Design the cover of an operator's console, 1,500 mm wide. It carries the control panel, a signal lamp and two handles by which the machine is rolled.

- The console's sides are level for 115 mm from the back, then fall at 20 degrees to the front, 420 mm from the back. Their front corners have a 60 mm radius. The cover is welded to them.
- Control panel: 1,320 x 240 mm, centred 150 mm down the slope from the fold. Eight M4 screws from below at ±200 and ±600 across, ±110 along the slope. Its instruments reach through within ±585 x ±90 mm.
- Handles: ±705 mm from the centreline, two M8 screws 170 mm apart along the slope, level with the panel's centre; 150 N each.
- Lamp: 22 mm stem, 215 mm right of centre, 45 mm from the back.
- 40 a year.

Level ledge and slope come from one sheet with one fold, so no seam lies above the electrics. The sheet is 1.5 mm S235, laser-cut and bent by 20 degrees, with 60 mm radii at its front corners to follow the sides.

The opening for the instruments is 1,240 x 200 mm. It clears them all, yet leaves the panel a rim to rest on: 40 mm at each end and 20 mm above and below. The eight 4.5 mm screw holes lie in the upper and lower rims.

The handles stand outside the panel, close to the welded sides, which take their pull. Their holes are 9 mm. The lamp has a 22.3 mm hole in the ledge. All holes are cut flat, before bending, and the top is coated with the cabinet.

The part in build123d (millimetres):

```python
"""Console top. Its origin lies on the fold between the ledge and the slope."""

from math import radians, tan
from build123d import *

UP = (0, 0, 1)
RIGHT = (1, 0, 0)
BACK = (0, 1, 0)
BOTH = (-1, 1)
CLEAR = {3: 3.4, 4: 4.5, 5: 5.5, 6: 6.6, 8: 9, 10: 11, 12: 13.5}
WIDTH = 1500
SIDE = WIDTH / 2
SKIN_T = 1.5
CONSOLE = 420
CONSOLE_R = 60
LEDGE, SLOPE = 115, 20
TOWER_X, TOWER_Y = 215, -45
HANDLE_X = 705
PANEL = (1320, 240)
PANEL_DOWN = 150
PANEL_SCREWS = [(x, s * 110) for x in (-600, -200, 200, 600) for s in BOTH]
BUTTON_HOLE = 22.3
HANDLE = 170


def at(x=0, y=0, z=0, way=UP, turn=0):
    """A place whose z axis points along way, turned about it."""
    return Location(Plane((x, y, z), x_dir=BACK if way[0] else RIGHT, z_dir=way)) * Rot(0, 0, turn)


def on(place, points):
    return [place * Pos(*point) for point in points]


def four(place, across, along):
    return on(place, [(s * across / 2, t * along / 2) for s in BOTH for t in BOTH])


def lower(places, depth):
    return [place * Pos(0, 0, -depth) for place in places]


def disc(d, z0, z1, places=(Pos(),), mode=Mode.ADD):
    with Locations(*lower(places, -(z0 + z1) / 2)):
        Cylinder(d / 2, abs(z1 - z0), mode=mode)


def slab(size, r, z0, z1, place=Pos(), mode=Mode.ADD):
    """A rectangle with round corners, extruded."""
    with BuildSketch(Plane(place).offset(z0)) as sketch:
        RectangleRounded(size[0], size[1], r)
    extrude(sketch.sketch, z1 - z0, mode=mode)


def outline(plane, corners):
    """A sketch through corners (u, v) or (u, v, radius)."""
    with BuildSketch(plane) as sketch:
        Polygon(*[corner[:2] for corner in corners], align=None)
        for u, v, r in (corner for corner in corners if len(corner) == 3):
            fillet(sketch.vertices().sort_by_distance((u, v, 0))[0], r)
    return sketch.sketch


def prism(plane, corners, depth, mode=Mode.ADD):
    extrude(outline(plane, corners), depth, dir=plane.z_dir, mode=mode)


def drilled(places, d, depth):
    disc(d, -depth, 0, places, Mode.SUBTRACT)


def bent(plane, path, t, width):
    """Sheet that lies to the left of path; a corner (u, v, r) has its own inside radius, the others one thickness."""
    points = [Vector(*corner[:2]) for corner in path]
    ways = [(b - a).normalized() for a, b in zip(points, points[1:])]
    near, far = [], []
    for k, point in enumerate(points):
        a, b = ways[max(k - 1, 0)], ways[min(k, len(ways) - 1)]
        other = point + Vector(-a.Y - b.Y, a.X + b.X) * (t / (1 + a.dot(b)))
        r = path[k][2] if len(path[k]) == 3 else t
        radii = ((r + t,), (r,)) if a.cross(b).Z > 0 else ((r,), (r + t,))
        if k in (0, len(points) - 1):
            radii = ((), ())
        near.append((point.X, point.Y, *radii[0]))
        far.append((other.X, other.Y, *radii[1]))
    prism(plane, near + far[::-1], width)


run = CONSOLE - LEDGE
slope = Rot(SLOPE, 0, 0)
with BuildPart() as top:
    bent(Plane.YZ.offset(-SIDE), [(LEDGE, 0), (0, 0), (-run, -run * tan(radians(SLOPE)))], SKIN_T, WIDTH)
    fillet(top.edges().filter_by(Axis((0, 0, 0), Plane(slope).z_dir)).sort_by(Axis.Y)[:2], CONSOLE_R)
    slab((PANEL[0] - 80, PANEL[1] - 40), 10, -SKIN_T, 0, slope * Pos(0, -PANEL_DOWN), Mode.SUBTRACT)
    drilled(on(slope * Pos(0, -PANEL_DOWN), PANEL_SCREWS), CLEAR[4], SKIN_T)
    drilled(four(slope * Pos(0, -PANEL_DOWN), 2 * HANDLE_X, HANDLE), CLEAR[8], SKIN_T)
    drilled([at(TOWER_X, TOWER_Y + LEDGE)], BUTTON_HOLE, SKIN_T)

result = top.part
```
